Please design the last piece of a robot arm, the one that grippers are bolted to.

On the robot's side it slips over a hub, Ø77.9 and 11 mm high, with sixteen M3 threads evenly round its rim at half height, the first 11.25° from the tool's pin hole. A Ø3 dowel stands 4.5 mm out of the hub's end face, 24 mm from the axis and 15° anticlockwise from the tool's pin hole, seen from the tool. The fixed housing behind has a neck of Ø88, which ends 1 mm short of the hub's inner end. A notch in the neck's rim, 2 mm wide and 1.5 mm deep, is in line with the tool's pin hole at zero. The tool face must lie 39 mm from the hub's inner end.

That face follows ISO 9409-1-50-4-M6: four M6 on Ø50, a Ø6 pin hole on the same circle, a Ø31.5 recess and a Ø63 boss.

The load is 20 kg, centred 50 mm in front of the face, and torque peaks at 44 N m. Grippers are changed often, in dust and oil mist. A blade must be able to mark the zero position against the housing. We need 10 a year.

Frequent gripper changes wear threads and locating bores, so I choose C45 steel over aluminium, nickel-plated against rust. Nearly every surface is round, so it is turned in two chuckings.

The body is Ø88, flush with the neck behind it. A Ø78 socket, 11 mm deep, takes the hub and leaves a 5 mm wall. Sixteen countersunk M3 screws hold it from the side, so nothing has to pass through the tool face. At 44 N m each carries about 70 N. A hole for the dowel lets the flange go on one way only.

The boss is 6 mm high, and so is the depth of the recess. Behind the face a Ø40 hollow saves weight, with 10 mm of steel left under the recess. The M6 threads lie outside that hollow and are 10 mm deep.

A 2 mm notch in the rim takes the zero blade.

The model, in build123d:

```python
"""Tool flange."""

from collections import namedtuple
from build123d import *

TOOL_L = 106  # axis 5 to the tool face
MARK_W, MARK_DEPTH, MARK_L = 2, 1.5, 4
PITCH = {3: 0.5, 4: 0.7, 5: 0.8, 6: 1, 8: 1.25, 10: 1.5, 12: 1.75, 16: 2}
CLEAR = {3: 3.4, 4: 4.5, 5: 5.5, 6: 6.6, 8: 9, 10: 11, 12: 13.5, 16: 17.5}
SUNK_HEAD = 2.24  # ISO 10642 head, in diameters
HEAD_SINK = 0.2  # how far such a head lies under a round face, or one that must stay clear
LEAD_IN = 0.5
PLAY = 0.04
Wave = namedtuple("Wave", "od flange pcd body depth out_z in_z bore out_d out_pcd out_n out_m in_d in_pcd hub dowel_pcd")
WAVE_17 = Wave(80, 7, 74, 64, 28.5, 20, 35.5, 19, 54, 40, 12, 3, 32, 25.5, 78, 48)
Module = namedtuple("Module", "wave neck_r step end branch")
HAND_MODULE = Module(WAVE_17, 44, -39, -66, 64)
HUB_T = 11
HUB_GAP = 1
RADIAL_N = 16
HUB_DOWEL_D, HUB_DOWEL_L = 3, 20  # through each hub, it clocks both the reducer's output and the next piece
HUB_DOWEL_OUT = (HUB_DOWEL_L - HUB_T) / 2
FLANGE_RING, FLANGE_HOLLOW, FLANGE_WEB = 100, 40, 16
FLANGE_BOSS, FLANGE_PCD, FLANGE_RECESS, FLANGE_PIN = 63, 50, 31.5, 6  # ISO 9409-1-50-4-M6
FLIP = Rot(180, 0, 0)


def ring(pcd, n, z=0, start=0):
    """n places on a bolt circle."""
    return [Rot(0, 0, start + 360 * k / n) * Pos(pcd / 2, 0, z) for k in range(n)]


def radial(r, z, angles):
    """Places on a round face, with z pointing outward."""
    return [Rot(0, 0, a) * Pos(r, 0, z) * Rot(0, 90, 0) for a in angles]


def radial_ring(r, z):
    return radial(r, z, [360 * (k + 0.5) / RADIAL_N for k in range(RADIAL_N)])


def turned(*points):
    """The solid that an outline of (radius, z) points sweeps about z."""
    with BuildPart() as solid:
        with BuildSketch(Plane.XZ):
            Polygon(*points, align=None)
        revolve(axis=Axis.Z)
    return solid.part


def drilled(d, depth, tip=0.18):
    """A blind hole, ending in the drill's point, which is tip diameters long."""
    return turned((0, 0), (d / 2, 0), (d / 2, -depth), (0, -depth - tip * d))


def tapped(m, depth):
    """A blind thread at its major diameter, with the core hole three pitches deeper."""
    core, floor = (m - PITCH[m]) / 2, depth + 3 * PITCH[m]
    return turned((0, 0), (m / 2, 0), (m / 2, -depth), (core, -depth), (core, -floor), (0, -floor - 0.36 * core))


def sunk(m, depth, below=0.0):
    """Clearance hole and countersink for an ISO 10642 screw whose head lies below the face."""
    top = SUNK_HEAD * m / 2 + below
    return turned((0, 1), (top + 1, 1), (CLEAR[m] / 2, CLEAR[m] / 2 - top), (CLEAR[m] / 2, -depth), (0, -depth))


def hub_dowel(wave, z=0):
    return ring(wave.dowel_pcd, 1, z, 180 / wave.out_n)[0]


def zero_notch(r):
    """On +x, in the rim of an end face that looks up at z = 0"""
    with BuildPart() as notch:
        with BuildSketch():
            SlotCenterPoint((r + MARK_W, 0), (r - MARK_DEPTH + MARK_W / 2, 0), MARK_W)
        extrude(amount=-MARK_L)
    return notch.part


r, socket, c = HAND_MODULE.neck_r, WAVE_17.hub / 2, LEAD_IN
face, rim = TOOL_L + HAND_MODULE.end - HUB_GAP, FLANGE_RING + HAND_MODULE.end - HUB_GAP
boss, recess = (FLANGE_BOSS - PLAY) / 2, FLANGE_RECESS / 2
with BuildPart() as flange:
    add(turned((0, face - FLANGE_WEB), (FLANGE_HOLLOW / 2, face - FLANGE_WEB), (FLANGE_HOLLOW / 2, HUB_T), (socket, HUB_T), (socket, c), (socket + c, 0), (r, 0),
               (r, rim - 1.5), (r - 1.5, rim), (boss, rim), (boss, face - c), (boss - c, face), (recess + c, face), (recess, face - c), (recess, face - 6), (0, face - 6)))
    with Locations(*ring(FLANGE_PCD, 4, face, 45)):
        add(tapped(6, 10), mode=Mode.SUBTRACT)
    with Locations(*ring(FLANGE_PCD, 1, face)):
        add(drilled(FLANGE_PIN, 8), mode=Mode.SUBTRACT)
    with Locations(hub_dowel(WAVE_17, HUB_T) * FLIP):
        add(drilled(HUB_DOWEL_D, HUB_DOWEL_OUT + 1.5), mode=Mode.SUBTRACT)
    with Locations(FLIP):
        add(zero_notch(r), mode=Mode.SUBTRACT)
    with Locations(*radial_ring(r, HUB_T / 2)):
        add(sunk(3, 8, HEAD_SINK), mode=Mode.SUBTRACT)

result = flange.part
```
